A 100 W servo stands shaft-down on a deck inside a robot's head and drives a belt below it. Your part carries the motor and lets a fitter tension that belt.

Origin: the motor's shaft in mid-adjustment, y pointing to the rear. The motor has a 40 mm square flange, a 30 mm pilot 2.5 mm high, and four M4 screws on a 46 mm circle. The deck offers two M4 threads at x = ±29, y = 4. The driven wheel's shaft is at y = -39.8; the belt needs ±1.5 mm of travel along y.

Keep clear of cable bushes, 14 mm across, at x = ±30, y = -14.4; of a bracket whose feet end at y = -25.4 and whose top, 30 to 36 mm above the deck, ends at y = -21; of a wall at y = 22.6; and of the hood at x = ±38.

Peak belt pull is 112 N. Warm, dry air. 200 pieces a year.

Flat steel does this job: laser-cut S235, 5 mm thick, drilled, tapped and zinc plated. Five millimetres has room for seven M4 threads for the motor screws and takes the whole 2.5 mm pilot in a 30.3 mm bore.

The body is 45 × 41 mm, just larger than the motor. At full rearward travel its back edge reaches y = 22, still 0.6 mm off the wall.

Two ears reach x = ±36 and hold the slots for the deck screws. The slots allow 3 mm along y, the ±1.5 mm asked for. With the bracket's top at y = -21, the motor's front face, at y = -20, would meet it after 1 mm forward, 0.5 mm short, whatever the plate's shape. The bracket's designer is therefore asked to cut that top back by 1 mm, to y = -22; that leaves 0.5 mm of air with the plate fully forward, and the full travel depends on it. The bracket shifts by 0.75 mm either way to tension a belt of its own, so it must stand no farther back than its middle when this plate goes fully forward. The ears sit 4 mm behind the motor's centre: their front edges are then at y = -5, and about 1 mm clear of the bushes even with the plate fully forward. Centred ears would overlap them.

The part in CadQuery (millimetres):

```python
"""R motor plate."""

import cadquery as cq

SIDES = (-1, 1)
CLEAR = {2: 2.4, 3: 3.4, 4: 4.5, 5: 5.5, 6: 6.6}

TENSION = 3
R_MOTOR_FRAME, R_MOTOR_PILOT, R_MOTOR_CIRCLE, R_MOTOR_SCREW = 40, 30, 46, 4
R_PLATE, R_PLATE_EARS, R_PLATE_SCREW = 5, (36, 18, 4), 29

(reach, wide, shift), a = R_PLATE_EARS, R_MOTOR_FRAME / 2 + 0.5

ears = cq.Workplane("XY").center(0, shift).rect(2 * reach, wide).extrude(R_PLATE)

result = (
    cq.Workplane("XY")
    .rect(2 * (a + 2), 2 * a)
    .extrude(R_PLATE)
    .union(ears)
    .edges("|Z")
    .fillet(2)
    .faces(">Z")
    .workplane(origin=(0, 0, R_PLATE))
    .hole(R_MOTOR_PILOT + 0.3)
    .faces(">Z")
    .workplane(origin=(0, 0, R_PLATE))
    .pushPoints([(s * R_PLATE_SCREW, shift) for s in SIDES])
    .slot2D(TENSION + CLEAR[4], CLEAR[4], 90)
    .cutThruAll()
    .faces(">Z")
    .workplane(origin=(0, 0, R_PLATE))
    .polarArray(R_MOTOR_CIRCLE / 2, 45, 360, 4)
    .hole(R_MOTOR_SCREW)
)
```
